- On leakage a solenoid turns this lever clockwise. It must first unlatch the breaker, then free a signal button.
- Datum: its axis; x to the rear, y up, z across, angles anticlockwise from x. It turns on a 3.9 mm plastic hub, between z -5.6 and -3.
- Striker: 4.8 mm disc centred at x 12.65, z 0, resting face at y 8.2, moving 4.2 mm down.
- Trip stud: 2.2 mm at (0.64, -4.56). The breaker unlatches once the stud is pushed clockwise by 7 to 11°; it is free to 34°.
- Button's tooth: arc face of 9.95 mm radius from 188° to 213°, z -4.6 to -3.6, pressing forward with 3 N.
- Return spring: 2.6 mm outside, 2.1 inside, axis at x 9, z -4.8, from y -9.4 to -2.
- While the button is out, the breaker must unlatch before its contacts can meet.
- 200,000 yearly, flame-retardant.

The order of events is set by angles. A round spur stands 0.05 mm from the trip stud, so the stud moves almost at once and is unlatched by 11°. The hook in front of the button's tooth overlaps it by 17°, so the button goes second. The striker meets the nose about 11 mm behind the axis, where 4.2 mm gives some 20°, enough for both.

The hook's inner face is an arc of 10 mm radius about the axis. The button's 3 N therefore doesn't turn the lever and costs only friction. Once the button is out, its tooth blocks the hook's way back, and the spur keeps the stud pushed over.

The lever is a flat plate of glass-filled polyamide, 2.2 mm thick, with a 4.15 mm bore for free running. Only the nose rises further, to z -1, where it gets under the striker's rim. A square nib holds the spring. A two-plate mould makes it.

The model, in CadQuery:

```python
"""Release lever. Once the signal button is out, its tooth keeps the hook up, and the spur keeps the trip stud pushed over, which unlatches the breaker before its contacts can meet.

Drawn with the lever's axis at x -45, y 41; z and all directions are the brief's.
"""

import math
import cadquery as cq

PLATE_X = -25.9
PIVOT = (-45, 41)
RUN = 0.2
COUPLER_R = 4.6
COUPLER_AT = 278
COUPLER_D = 2.2
RELEASE_Z = (-5.5, -3.3)
CARRIER_HUB = 3.9
SPRINGS = {"Return spring": (0.25, 2.6, 9, 9, 7.4)}
LEVER_SEAT = 31.6
RELEASE_SPRING = (-36, -4.8)
COIL_D = 2.8
COIL_R = 5.05
COIL_X = PLATE_X - COIL_R - COIL_D / 2
STRIKER_Y = 49.2
HOOK_R = 10
HOOK_LAP = 17
TOOTH_AT = 188
LEVER_TOP = LEVER_SEAT + SPRINGS["Return spring"][-1]


def polar(centre, radius, angle):
    a = math.radians(angle)
    return centre[0] + radius * math.cos(a), centre[1] + radius * math.sin(a)


def beside_coupler(distance):
    return polar(PIVOT, COUPLER_R, COUPLER_AT + 2 * math.degrees(math.asin(distance / 2 / COUPLER_R)))


def sector(plane, centre, inner, outer, start, end):
    middle = (start + end) / 2
    return (
        plane.moveTo(*polar(centre, outer, start))
        .threePointArc(polar(centre, outer, middle), polar(centre, outer, end))
        .lineTo(*polar(centre, inner, end))
        .threePointArc(polar(centre, inner, middle), polar(centre, inner, start))
        .close()
    )


NOSE_R = 1.2  # the round nose under the striker
RELEASE_STRIKE = (COIL_X - 1.6, STRIKER_Y - NOSE_R - 0.02)

px, py = PIVOT
nx, ny = RELEASE_STRIKE
sx, sy = beside_coupler(COUPLER_D / 2 + 0.95)
spring_x, spring_z = RELEASE_SPRING
thickness = RELEASE_Z[1] - RELEASE_Z[0]
base = cq.Workplane("XY", origin=(0, 0, RELEASE_Z[0]))

# Spring seat and the arm that the striker hits
arm = (
    base.polyline([
        (px, LEVER_TOP), (spring_x + 1.4, LEVER_TOP), (-33.2, 42.4), (nx + 1.15, ny - 0.3),
        (nx - 1.1, ny + 0.4), (-36.5, 42.6), (px, 42.6),
    ])
    .close()
    .extrude(thickness)
    .edges("|Z")
    .edges(cq.selectors.BoxSelector((-37, 42, -6), (-33, 43, -3)))
    .fillet(2)
)
nose = base.moveTo(nx, ny).circle(NOSE_R).extrude(-1 - RELEASE_Z[0])
hub = base.moveTo(px, py).circle(3.1).extrude(thickness)

spur = (
    base.polyline([(sx + 0.9, sy), (-40.5, 39.5), (-43.2, 39.5), (sx - 0.6, sy + 0.6)])
    .close()
    .extrude(thickness)
    .union(base.moveTo(sx, sy).circle(0.9).extrude(thickness))
)

# holds the signal button in
hook = (
    base.polyline([(px, py - 1.2), (px, py + 1.6), polar(PIVOT, HOOK_R + 0.9, 176), polar(PIVOT, HOOK_R + 0.5, 185)])
    .close()
    .extrude(thickness)
    .union(sector(base, PIVOT, HOOK_R, HOOK_R + 1.1, 175, TOOTH_AT + HOOK_LAP).extrude(thickness))
)

bore = base.moveTo(px, py).circle((CARRIER_HUB + RUN + 0.05) / 2).extrude(thickness)

# Stands in the end of a return spring.
spring_nib = (
    cq.Workplane("XY", origin=(spring_x, LEVER_TOP - 0.1, spring_z - 0.7))
    .rect(1.4, 2.2)
    .extrude(1.4)
    .edges("|Z")
    .fillet(0.6)
)

result = hub.union(arm).union(nose).union(spur).union(hook).cut(bore).union(spring_nib)
```
